On a drone's landing gear, a cross-member ties the left and right legs together so that a hard landing cannot spread them. At its height the axes of the two 25 mm leg tubes lie 220.6 mm either side of the middle, and each leg leans 14.1° in the plane that it shares with the cross-member. The clamp on each leg grips an 18 mm round end and passes an M4 bolt through it, 184.6 mm from the middle. A 2 g landing at 58 kg pulls the member with about 126 N. One of the two also carries a 0.23 kg pump on 18 mm clips. Spray, mud and stubble reach it. The yearly need is 240.

With the clamps asking for an 18 mm round, this is a length of drawn 6061-T6 tube, sawn, drilled at both ends and anodised. The two M4 clearance holes are its only machining.

A 1.5 mm wall leaves 64 mm² beside a 4.5 mm hole, so the 126 N landing pull gives about 2 MPa. The bolt bears on both walls at 126 / (2 × 4 × 1.5) = 10.5 MPa. Solid bar would add mass for no use.

The tube is 407.2 mm long, so each end stops 17 mm short of the leg's axis. Because the leg leans, its surface reaches about 15.1 mm toward the tube at the tube's edge. A square saw cut therefore clears it by nearly 2 mm, and the ends need no notching.

The part in CadQuery (millimetres):

```python
"""Brace."""

import math
import cadquery as cq

CLEAR = {3: 3.4, 4: 4.5, 5: 5.5, 6: 6.6}  # ISO 273 medium clearance holes
FRAME_Z = 480  # height of the open arms' axes
BEAM_H = 40
DECK_T = 2
DECK_LOW = FRAME_Z - BEAM_H / 2
BELLY = DECK_LOW - DECK_T
LEG_SPLAY = 16
LEG_TOP_X = 140
LEG_TOP_Z = BELLY - 9
BRACE_D, BRACE_WALL, BRACE_Z, BRACE_SHORT = 18, 1.5, 168, 17
TEE_BOLTS = (-22, 36)

# Where a brace meets a leg
TEE_X = LEG_TOP_X + (LEG_TOP_Z - BRACE_Z) * math.tan(math.radians(LEG_SPLAY))
BRACE_L = 2 * (TEE_X - BRACE_SHORT)
BRACE_BOLT_X = BRACE_L / 2 + BRACE_SHORT - TEE_BOLTS[1]

brace = (
    cq.Workplane("YZ")
    .circle(BRACE_D / 2)
    .circle(BRACE_D / 2 - BRACE_WALL)
    .extrude(BRACE_L / 2, both=True)
    .copyWorkplane(cq.Workplane("XY", origin=(0, 0, BRACE_D)))
    .pushPoints([(-BRACE_BOLT_X, 0), (BRACE_BOLT_X, 0)])
    .hole(CLEAR[4])
)

result = brace
```
